- Carries an emergency stop button behind a robot's laptop case, where a standing person strikes it from above.
- The case's rear wall is upright. It has four M4 threads at 20 mm to each side of the button's centre line, 18 and 44 mm below the level on which the button stands.
- The button's housing is 68 x 68 mm, with its centre 40 mm behind the wall. Four M4 screws hold its base, on 54 mm fore and aft and 40 mm across.
- Load: a blow of 300 N straight down on the button.
- Indoors, dusty.
- One a year.

A plain angle does this job: a shelf for the button and a leg down the wall, from 3 mm 5052-H32 with one bend. It is as wide as the housing, 68 mm, and the shelf reaches 74 mm back, flush with the housing's rear edge.

The blow lands 40 mm from the wall: 300 N × 40 mm = 12 N m at the bend. On 68 × 3² / 6 = 102 mm³ that is 118 MPa, below the alloy's yield of about 190. At 2 mm it would be 265 MPa and the shelf would droop. The leg carries the same 12 N m down to its upper screws, where two holes leave 59 mm of its width: on 59 × 3² / 6 = 88.5 mm³ that is 136 MPa, the highest in the 3 mm part and still below yield.

The leg is 55 mm long, so it runs 11 mm past the lower screws and bears on the wall there. The free corners are rounded to 5 mm, as hands come near them. All eight holes are 4.5 mm.

The model, in CadQuery:

```python
"""Stop bracket. Holds the stop button high behind the laptop case, where a hand strikes it from above. Its origin is the top of its corner"""

import cadquery as cq

THIN_T = 3
STOP_AT = (40, 148, 179)
STOP_BOX = (68, 53)
STOP_HOLES = [(x, y) for x in (-27, 27) for y in (-20, 20)]
STOP_LEG, STOP_SCREWS = 55, [(y, z) for y in (-20, 20) for z in (-18, -44)]

length = STOP_AT[0] + STOP_BOX[0] / 2
inner_r, outer_r = THIN_T, 2 * THIN_T

bracket = (
    cq.Workplane("XZ")
    .moveTo(length, 0)
    .lineTo(outer_r, 0)
    .tangentArcPoint((-outer_r, -outer_r))
    .lineTo(0, -STOP_LEG)
    .lineTo(THIN_T, -STOP_LEG)
    .lineTo(THIN_T, -THIN_T - inner_r)
    .tangentArcPoint((inner_r, inner_r))
    .lineTo(length, -THIN_T)
    .close()
    .extrude(STOP_BOX[0] / 2, both=True)
    .edges("(|Z and >X) or (|X and <Z)")
    .fillet(5)
)

button_holes = (
    cq.Workplane("XY", origin=(STOP_AT[0], 0, 0))
    .pushPoints(STOP_HOLES)
    .circle(4.5 / 2)
    .extrude(-THIN_T)
)
screw_holes = cq.Workplane("YZ").pushPoints(STOP_SCREWS).circle(4.5 / 2).extrude(THIN_T)

result = bracket.cut(button_holes).cut(screw_holes)
```
